A cover closes the underside of a micro steering servo that gets splashed. It meets the case above on a face of 22.7 × 12.2 mm. Take the middle of that face as datum, x toward the motor, depths downward. The case has a rebate there, 0.6 mm deep, inside a 0.45 mm skirt and clear of the four screws.

Inside hangs a circuit board, 20.2 × 9.8 mm, its underside at 3.2 mm, with solder ends and small parts below it. The motor's body, 10 mm round with 8 mm flats facing x, reaches down to 2.4 mm at x = 6.35. In a knock, neither may tear its solder joints.

Four 1.2 mm screws at (±10.15, ±4.9) clamp the cover. Their 2.0 × 0.6 mm heads seat at 4.8 mm and mustn't stand proud. Three 1.1 mm wires leave side by side on the joint at the −x end and must be held. Just inside the end wall a bead of sealing glue, 5.4 mm wide, 3.0 mm high and 0.8 mm thick, surrounds them, centred on the joint. The car leaves 7.8 mm of depth. We need 200,000 a year.

I mould this as a nylon tray, 5.5 mm deep, with 1.0 mm walls, 0.9 mm where the end wall passes the motor's flat, and a 0.9 mm floor. That leaves 1.4 mm under the board for its parts.

A tongue 0.5 mm high enters the rebate with 0.1 mm of clearance, so splashes meet a step instead of a straight gap. The tongue is interrupted where the wires pass, and there the bead of glue behind the wall covers the gap. The tongue also stops at the four screw posts, where flat faces meet, pressed together by the screws. Half a slot there, together with the case's half, is 0.9 mm high and pinches the 1.1 mm wires by 0.2 mm.

The screws run through posts in the corners, so their clamping force goes straight to the joint. Notches 0.7 mm deep take the heads, which stay 0.1 mm inside the base. Round each post a ledge ends 0.2 mm under the board. It carries nothing in normal use, but stops board and motor after 0.2 mm in a knock, so the solder is strained no further. Whether the joints survive those 0.2 mm is still open: drop the first servos on their base and look for cracked joints. If there are any, the ledges must be raised. The room follows the motor's outline with 0.1 mm to spare. The tray's outer and inner walls have 0.5° of draft.

The part in CadQuery (millimetres):

```python
"""Bottom cover. Origin: the middle of its base, 5.5 below the brief's datum, with Z up. Its inside is built first, as room, and then cut out."""

import math
import cadquery as cq

CASE_L, CASE_W, CASE_R = 22.7, 12.2, 0.4
LOWER_SEAM = 5.5
UPPER_SEAM = 15.7
WALL = 1.0
COVER_FLOOR = 0.9
DRAFT = 0.5
EDGE_R = 0.3
SEAM_BREAK = 0.1
ROOT_R = 0.25  # inside corners
STEP_H, STEP_R, STEP_PLAY = 0.5, 0.5, 0.1  # both seams are stepped against splashes
SKIRT_T = 0.45  # of the middle case, round the cover's tongue
NOTCH_H, NOTCH_R = 0.7, 1.1
SCREW_INSET = 1.2
SCREW_CLEAR_D = 1.3
POST_R, LEDGE_R = 1.3, 2.1
CORNERS = [(sx * (CASE_L / 2 - SCREW_INSET), sy * (CASE_W / 2 - SCREW_INSET)) for sx in (-1, 1) for sy in (-1, 1)]
STAGES = [  # module, pinion, wheel
    (0.2, 9, 47),
    (0.25, 9, 39),
    (0.3, 10, 30),
    (0.4, 7, 23),
]
CENTRES = [module * (pinion + wheel) / 2 for module, pinion, wheel in STAGES]
OUTPUT_X = -CASE_L / 2 + 6.1
PIN_X = OUTPUT_X + CENTRES[-1]
MOTOR_X = PIN_X + CENTRES[0]
DECK_T = 1.1
DECK_TOP = UPPER_SEAM + STEP_H
DECK_UNDER = DECK_TOP - DECK_T
MOTOR_D = 10.0
MOTOR_FLATS = 8.0
MOTOR_L = 12.0
MOTOR_PLAY = 0.1
BOARD_T = 0.8
BOARD_PLAY = 0.2
BOARD_TOP = DECK_UNDER - MOTOR_L
BOARD_Z = BOARD_TOP - BOARD_T
WIRE_D = 1.1
PINCH = 0.2
SLOPE = math.tan(math.radians(DRAFT))


def level(z):
    return cq.Workplane("XY", origin=(0, 0, z))


def drafted_rounds(z, d, height):
    """Rounds at the corners, of diameter d at their foot, that narrow upward by the draft."""
    return level(z).pushPoints(CORNERS).circle(d / 2).extrude(height, taper=DRAFT)


def plan(inset=0.0):
    """The case in plan, set in all round."""
    return cq.Sketch().rect(CASE_L - 2 * inset, CASE_W - 2 * inset).vertices().fillet(CASE_R).reset()


def flatted(d, flats):
    """A circle with two flats that face along X."""
    return cq.Sketch().circle(d / 2).rect(flats, 2 * d, mode="i")


depth = LOWER_SEAM + STEP_H - COVER_FLOOR
motor = (
    cq.Workplane("XY", origin=(MOTOR_X, 0, LOWER_SEAM + STEP_H))
    .placeSketch(flatted(MOTOR_D + 2 * MOTOR_PLAY, MOTOR_FLATS + 2 * MOTOR_PLAY))
    .extrude(BOARD_Z - LOWER_SEAM - STEP_H, taper=DRAFT)
)
room = (
    level(LOWER_SEAM + STEP_H)
    .placeSketch(plan(WALL))
    .extrude(-depth, taper=DRAFT)
    .faces("<Z")
    .edges()
    .fillet(ROOT_R)
    .cut(drafted_rounds(COVER_FLOOR, 2 * (POST_R + depth * SLOPE), depth))
    .cut(drafted_rounds(COVER_FLOOR, 2 * LEDGE_R, BOARD_Z - BOARD_PLAY - COVER_FLOOR))  # ledges that catch board and motor in a knock
    .union(motor)
)

# tongue
tongue = (
    level(LOWER_SEAM)
    .rect(CASE_L - 2 * (SKIRT_T + STEP_PLAY), CASE_W - 2 * (SKIRT_T + STEP_PLAY))
    .extrude(STEP_H)
    .cut(level(LOWER_SEAM).pushPoints(CORNERS).circle(POST_R + STEP_PLAY).extrude(STEP_H))
    .edges("|Z")
    .fillet(STEP_R - STEP_PLAY)
    .faces(">Z")
    .edges()
    .chamfer(SEAM_BREAK)
)

# notches for the screw heads
notches = (
    cq.Workplane("XY")
    .pushPoints([(x + math.copysign(NOTCH_R, x), y + math.copysign(NOTCH_R, y)) for x, y in CORNERS])
    .rect(4 * NOTCH_R, 4 * NOTCH_R)
    .extrude(NOTCH_H)
    .edges("|Z")
    .fillet(NOTCH_R)
)
screw_holes = cq.Workplane("XY").pushPoints(CORNERS).circle(SCREW_CLEAR_D / 2).extrude(LOWER_SEAM, taper=-DRAFT)

# Half in the cover and half in the middle case, which pinch the ribbon between them.
lead_slot = (
    cq.Workplane("YZ", origin=(-CASE_L / 2, 0, LOWER_SEAM))
    .slot2D(3 * WIRE_D, WIRE_D - PINCH)
    .extrude(2 * WALL)
)
lead_gap = cq.Workplane("XY", origin=(-CASE_L / 2, 0, LOWER_SEAM)).box(
    3 * WALL, 3 * WIRE_D, STEP_H, centered=(True, True, False)
)

cover = (
    level(LOWER_SEAM)
    .placeSketch(plan())
    .extrude(-LOWER_SEAM, taper=DRAFT)
    .faces("<Z")
    .edges()
    .fillet(EDGE_R)
    .faces(">Z")
    .edges()
    .chamfer(SEAM_BREAK)
    .union(tongue)
    .cut(room)
    .cut(notches)
    .cut(screw_holes)
    .cut(lead_slot)
    .cut(lead_gap)
)

result = cover
```
